Every wheel of a crawler's track turns on a fixed axle between two frame plates. On the outboard side something must keep the wheel from drifting along the axle.

- The axle is 20 mm in diameter here, and its end is clamped flat against the outer plate by a bolt. At the front wheel, which tensions the track, it is clamped against a sliding block instead, whose tongue, 20 by 24 mm, stands in a slot of the plate, flush with its inner face.
- From the outer face of the last bearing to the plate there are 28 mm.
- That bearing's inner ring has a 20 mm bore and is 25 to 27 mm across its face, depending on the make. Beyond that is its seal, slightly set back, which must not be touched.
- The bolt's clamping force must go through the axle and never through the bearings.
- On a side slope the wheel may push outwards with 700 N.
- Parts are assembled by hand, in wet and muddy service.
- Volume: 60 a year.

A loose sleeve on the axle answers this, and its length is the one size that matters. At 28 mm it would share the bolt's force with the axle and press on the bearings. I make it 27.5 mm, so the wheel has 0.5 mm of float and the axle alone is clamped.

The outside is 26 mm. On a 27 mm ring it stays half a millimetre inside the seal. On a 25 mm one a plain end would reach half a millimetre over the seal. So both ends have an outside chamfer of 1 mm: their faces are 24 mm across and stay inside the seal on every make, whichever way round the sleeve goes on. The bore is 20.2 mm, which slides on by hand. The ring area is 210 mm², so 700 N gives 3.3 MPa. The smaller end face, 21.2 to 24 mm across with that chamfer, has 99 mm² and takes 7 MPa, and strength doesn't decide the material.

Free-cutting steel does: it turns, bores and parts off cleanly from bar, and is then faced to length. Zinc plating keeps rust from seizing it on the axle. The bore is chamfered at one end only, by 0.5 mm.

The model, in CadQuery:

```python
"""Axle sleeve. Stops short of the plate, so that the bolt clamps the axle and not the bearings."""

import cadquery as cq

WHEEL_SPAN = 60
WHEEL_FLOAT = 0.5
WHEEL_BEARING = (20, 42, 12)
AXLE_L = 116
AXLE_D = 26

bore, length = WHEEL_BEARING[0] + 0.2, (AXLE_L - WHEEL_SPAN) / 2 - WHEEL_FLOAT

# Chamfered outside at both ends, so that either face stays inside the bearing's seal
sleeve = cq.Workplane("XY").circle(AXLE_D / 2).extrude(length).faces("|Z").edges().chamfer(1)
sleeve = sleeve.faces(">Z").workplane().hole(bore)
sleeve = sleeve.faces(">Z").edges(cq.selectors.RadiusNthSelector(0)).chamfer(0.5)

result = sleeve
```
